- Lets a spring motor be wound without moving its output, then drives the output when the key is let go.
- Datum: the shaft's axis, and z = 0 at the base plate.
- Shaft: a 4.88 mm seat with one flat 2 mm from the axis. As drawn, the flat faces 151.8° anticlockwise from x, seen from above; the inner end of the mainspring sets this angle. The part has the room from z 5.0 to 6.6, under a 6 mm shoulder.
- Four plastic pawls, 90° apart, ring the part from z 5 to 6.9. Each is a springy strip whose blunt end spans 4.05 to 4.95 mm from the axis. They can bend outward by 0.6 mm.
- Seen from above, it drives the pawls clockwise with 64 N·mm, and slips past them anticlockwise.
- Free travel before it drives: 40° at most.
- Greased; 100,000 a year.

Six teeth against four pawls is the main choice. Opposite pawls catch together, and the other pair is half a tooth out of step, so a pair catches every 30°. The load is shared: 64/(2 × 4.3) = 7.4 N on each pawl.

Each tooth has a radial face from 4 to 4.6 mm radius, which meets the pawl's blunt end over 0.55 mm. Its back is a straight ramp that leaves the root circle as a tangent, so the pawls ride up gently and bend no more than 0.55 mm.

The part is pierced and blanked from 1.5 mm DC01 steel, which fits the 1.6 mm room. The 5 mm bore has a flat at 2.06 mm, so the ratchet slides on to the shaft and turns with it. The web between bore and tooth roots is 1.5 mm, as wide as the sheet is thick, which suits the die.

The model, in CadQuery:

```python
"""Ratchet. Its own z = 0 is its underside, which lies 5.05 mm above the base plate."""

from math import acos, cos, degrees, radians, sin, sqrt
import cadquery as cq

RUN = 0.06
ARBOR_FLAT = 2
RATCHET_BORE = 5
RATCHET_T = 1.5
RATCHET_TEETH = 6
RATCHET_ROOT = 4
RATCHET_TIP = 4.6
COIL_START = 3.15  # radius of the mainspring's first half turn; this and the next three only give the angle of the shaft's flat
SPRING_START = 84
TANG_AT = 1.75
TANG_BEND = 0.9


def ray(r, angle):
    return r * cos(radians(angle)), r * sin(radians(angle))


TANG_ANGLE = degrees(acos((TANG_AT - TANG_BEND) / (COIL_START - TANG_BEND)))
FLAT_ANGLE = SPRING_START + TANG_ANGLE

step = 360 / RATCHET_TEETH
ramp = degrees(acos(RATCHET_ROOT / RATCHET_TIP))

# each tooth: ramp down to the root, along the root circle, radially up to the next tip
profile = cq.Workplane("XY").moveTo(*ray(RATCHET_TIP, 0))
for k in range(RATCHET_TEETH):
    profile = (
        profile.lineTo(*ray(RATCHET_ROOT, k * step + ramp))
        .threePointArc(
            ray(RATCHET_ROOT, k * step + (ramp + step) / 2),
            ray(RATCHET_ROOT, (k + 1) * step),
        )
        .lineTo(*ray(RATCHET_TIP, (k + 1) * step))
    )
ratchet = profile.close().extrude(RATCHET_T)

# D-shaped bore for the arbor
flat = ARBOR_FLAT + RUN
half_chord = sqrt((RATCHET_BORE / 2) ** 2 - flat**2)
bore = (
    cq.Workplane("XY")
    .moveTo(flat, -half_chord)
    .lineTo(flat, half_chord)
    .threePointArc((-RATCHET_BORE / 2, 0), (flat, -half_chord))
    .close()
    .extrude(RATCHET_T)
    .rotate((0, 0, 0), (0, 0, 1), FLAT_ANGLE)
)

result = ratchet.cut(bore)
```
